This is the moving table of a key copier; it carries two vises and the arm that steers it. Datum: x = 0 midway between the rails, y = 0 at 5 mm behind the middle of the moving rails, z = 0 at the table's underside.

- Below: two pairs of 11 × 11 × 80 mm roller rails. The moving rails lie at x = ±36 to ±47 and bolt up against z = 8, with M5 threads at x = ±42.5, y = −25 and 15. One must be adjustable sideways.
- The fixed rails end at y = −42 and 38. Travel: 22 mm forward, 28 mm back, with end stops.
- On top, at z = 23: vise plate on M5 at (0, 1) and (0, 31), 4 mm dowels at (±30, 16). Arm on M5 at (−46, 68), (−46, 84) and (−29, 76), dowels at (−35, 63) and (−35, 89). M6 post at (−9, 49).
- A lock screw presses on the left side at y = 51, z = 9, from x = −60.
- Push-in caps close two spare 11 mm counterbores at (±38, −64), to keep chips off the rails.
- A column limits the rear to y = 102.
- Worst load: 1,240 N down at x = 22.
- 1,500 a year.

It is a broad plate with a pocket beneath, moved by hand, so low weight helps. I cast it in A356 aluminium with 2° of draft, paint it and mill the working faces.

The body is 114 mm wide and runs from y = −81 to 99, 3 mm short of the column limit. The pocket is 8 mm deep, down to the rail seats. Its ends at y = −70 and 60 meet the fixed rails after 28 and 22 mm, so the travel needs no separate stops.

About 14.5 mm of metal remains above the pocket. With 1,240 N between the rail screws, 1,240 × 20.5 × 64.5 / 85 over 80 × 14.5² / 6 gives 7 MPa.

The right rail's screw seats are oval, and two M4 screws in that side push the rail to take out play. A raised land carries the vise plate and the arm, so only that area is milled on top. A shallow milled track on the left takes the lock screw. Two counterbored spare holes stand near the front.

CAD program (CadQuery, mm):

```python
"""Upper slide."""

import cadquery as cq

DOWN = (0, 0, -1)
LEFT = (-1, 0, 0)
SIDES = (-1, 1)
PITCH = {3: 0.5, 4: 0.7, 5: 0.8, 6: 1, 8: 1.25, 10: 1.5, 12: 1.75}
STOCK = 1.5
DRAFT = 2
DOWEL = (4, 12)
TIGHT = 0.02
SPACING = 60
TRAVEL_FRONT = 22
TRAVEL_BACK = 28
FOOT_H = 14
PAD_H = 76
TABLE_X, LOWER_Y, UPPER_Y = 14, 82, 74
LOWER_H = 20
UPPER_W = 114
UPPER_Y_ENDS = (-81, 99)
UPPER_H = 22
SLIDE_R = 14
LAND = 1
RAIL_L = 80
RAIL_W = 11
RAIL_H = 11
RAIL_PITCH = 40
RAIL_EDGE = 4.5
RAIL_AT, RAIL_SHIFT, UPPER_SHIFT, RAIL_RELIEF, RAIL_SUNK = 36, -10, -5, 0.5, 2  # the fixed rails are sunk 2 mm into the slide below
SEAT_H, GIB_GAP, GIB_Z, GIB_PITCH, CUTTER_R = RAIL_H - LAND - RAIL_SUNK, 1, 5, 50, 8
PLUG_AT = (38, -64)
EAR_Y = 43
EAR_Z = 31
TRACK_X = -55.5
STICK_Y = 150
BRACKET_X = -107
BRACKET_SCREWS, BRACKET_DOWELS = [(75, -8), (75, 8), (92, 0)], [(86, -13), (86, 13)]
CLAMP_Y = 90
JAW_L = 45
POST_AT = (5, 123)
LOWER_Z = FOOT_H + PAD_H + LAND
UPPER_Z = LOWER_Z + LOWER_H + 2 * LAND


class Bore:
    """A drilled, reamed or tapped hole; seat is the diameter and depth of its counterbore."""

    def __init__(self, at, along, d, depth, kind="drill", seat=(0, 0)):
        self.at, self.along = at, along
        self.d, self.depth = d, depth
        self.kind, self.seat = kind, seat

    @property
    def drill(self):
        """Diameter and full depth of the drill that goes first."""
        if self.kind == "tap":
            pitch = PITCH[self.d]
            return round(self.d - pitch + 0.01, 1), self.depth + 3 * pitch
        if self.kind == "ream":
            return round(self.d - (0.2 if self.d < 13 else 0.5), 1), self.depth + 1
        return self.d, self.depth


def revolved(profile):
    """Revolves corners (diameter, z) about Z."""
    points = [(0, profile[0][1])] + [(d / 2, z) for d, z in profile]
    return cq.Workplane("XZ").polyline(points).close().revolve(360, (0, 0, 0), (0, 1, 0))


def bored(body, *holes):
    for hole in holes:
        d, depth = hole.drill
        wall = [(hole.seat[0], 0), (hole.seat[0], -hole.seat[1])] if hole.seat[0] else []
        wall += [(hole.d, -hole.seat[1]), (hole.d, -hole.depth)]
        wall += [(d, -hole.depth), (d, -depth)] if d < hole.d else []
        tool = revolved([*wall, (0, -depth - 0.18 * d)])
        plane = cq.Plane(origin=hole.at, normal=tuple(-c for c in hole.along))
        body = body.cut(cq.Workplane(obj=tool.val().moved(plane.location)))
    return body


def rounded(width, height, r):
    return cq.Sketch().rect(width, height).vertices().fillet(r)


def block(xs, ys, zs, r, taper=0):
    """A block between the limits, with corners of radius r, that tapers from the first z toward the second."""
    return (
        cq.Workplane("XY", origin=(sum(xs) / 2, sum(ys) / 2, zs[0]))
        .placeSketch(rounded(xs[1] - xs[0], ys[1] - ys[0], r))
        .extrude(zs[1] - zs[0], taper=taper)
    )


def span(size, middle=0.0):
    return middle - size / 2, middle + size / 2


RAIL_OUTER = RAIL_AT + RAIL_W - RAIL_EDGE
CHANNEL = (-RAIL_AT - RAIL_W, RAIL_AT + RAIL_W + GIB_GAP)
UPPER_POCKET = (CHANNEL, (LOWER_Y + RAIL_SHIFT - UPPER_Y - RAIL_L / 2 - TRAVEL_BACK, LOWER_Y + RAIL_SHIFT - UPPER_Y + RAIL_L / 2 + TRAVEL_FRONT))
UPPER_RELIEFS = [(span(2 * RAIL_AT), UPPER_POCKET[1]), *[(CHANNEL, span(20, y - s * 10)) for y, s in zip(UPPER_POCKET[1], SIDES)]]
UPPER_TOP = UPPER_H + LAND
LOCK_TRACK = (span(TRAVEL_FRONT + TRAVEL_BACK + 12, LOWER_Y + EAR_Y - UPPER_Y + (TRAVEL_FRONT - TRAVEL_BACK) / 2), span(12, LOWER_Z + EAR_Z - UPPER_Z))  # its screw bears here
UPPER_RAIL_SEATS = [Bore((s * RAIL_OUTER, y, UPPER_TOP), DOWN, 6, 16, seat=(11, 7)) for s in SIDES for y in span(RAIL_PITCH, UPPER_SHIFT)]
PLUG_HOLES = [Bore((s * PLUG_AT[0], PLUG_AT[1], UPPER_H), DOWN, 5.5, 15, seat=(11, 6)) for s in SIDES]
UPPER_GIB_HOLES = [Bore((UPPER_W / 2, y, GIB_Z), LEFT, 4, 11, "tap", (9, 0.5)) for y in span(GIB_PITCH)]
CLAMP_SCREWS, CLAMP_DOWELS = [(0, y) for y in span(30)], [(x, 0) for x in span(SPACING)]
TABLE_HOLES = [Bore((x - TABLE_X, y - UPPER_Y, UPPER_TOP), DOWN, d, 16.5, "tap") for x, y, d in (
    *[(TABLE_X + x, CLAMP_Y + y, 5) for x, y in CLAMP_SCREWS], *[(BRACKET_X + x, STICK_Y + y, 5) for x, y in BRACKET_SCREWS], (*POST_AT, 6))]
TABLE_DOWEL_HOLES = [Bore((x0 + x - TABLE_X, y0 + y - UPPER_Y, UPPER_TOP), DOWN, DOWEL[0] - TIGHT, DOWEL[1] / 2, "ream")
                     for x0, y0, dowels in ((TABLE_X, CLAMP_Y, CLAMP_DOWELS), (BRACKET_X, STICK_Y, BRACKET_DOWELS)) for x, y in dowels]
OVAL_W = 15


def slide_outside(xs, ys, height, land, r):
    body = block(xs, ys, (-STOCK, height), SLIDE_R, DRAFT).faces(">Z").edges().fillet(2.5)
    return body.union(block(*land, (height, height + LAND + STOCK), r, 15))


def upper_outside():
    return slide_outside(span(UPPER_W), UPPER_Y_ENDS, UPPER_H, (span(UPPER_W - 8), (CLAMP_Y - UPPER_Y - JAW_L / 2, UPPER_Y_ENDS[1] - 4)), SLIDE_R - 3)


slide = upper_outside().intersect(
    cq.Workplane("XY").box(2 * UPPER_W, 4 * UPPER_W, UPPER_TOP, centered=(True, True, False))
)
slide = slide.cut(block(*UPPER_POCKET, (0, SEAT_H), CUTTER_R))
for relief in UPPER_RELIEFS:
    slide = slide.cut(block(*relief, (0, SEAT_H + RAIL_RELIEF), CUTTER_R))

track = (
    cq.Workplane("YZ", origin=(TRACK_X, *[sum(ends) / 2 for ends in LOCK_TRACK]))
    .placeSketch(rounded(*[b - a for a, b in LOCK_TRACK], 4.5))
    .extrude(-2)
)
slide = slide.cut(track)

slide = bored(slide, *UPPER_RAIL_SEATS, *PLUG_HOLES, *UPPER_GIB_HOLES, *TABLE_HOLES, *TABLE_DOWEL_HOLES)
for hole in UPPER_RAIL_SEATS[2:]:  # the right rail is set sideways
    x, y, z = hole.at
    seat_d, seat_depth = hole.seat
    slide = slide.cut(
        cq.Workplane("XY", origin=(x, y, z - seat_depth)).slot2D(OVAL_W, seat_d).extrude(seat_depth)
    )

result = slide
```
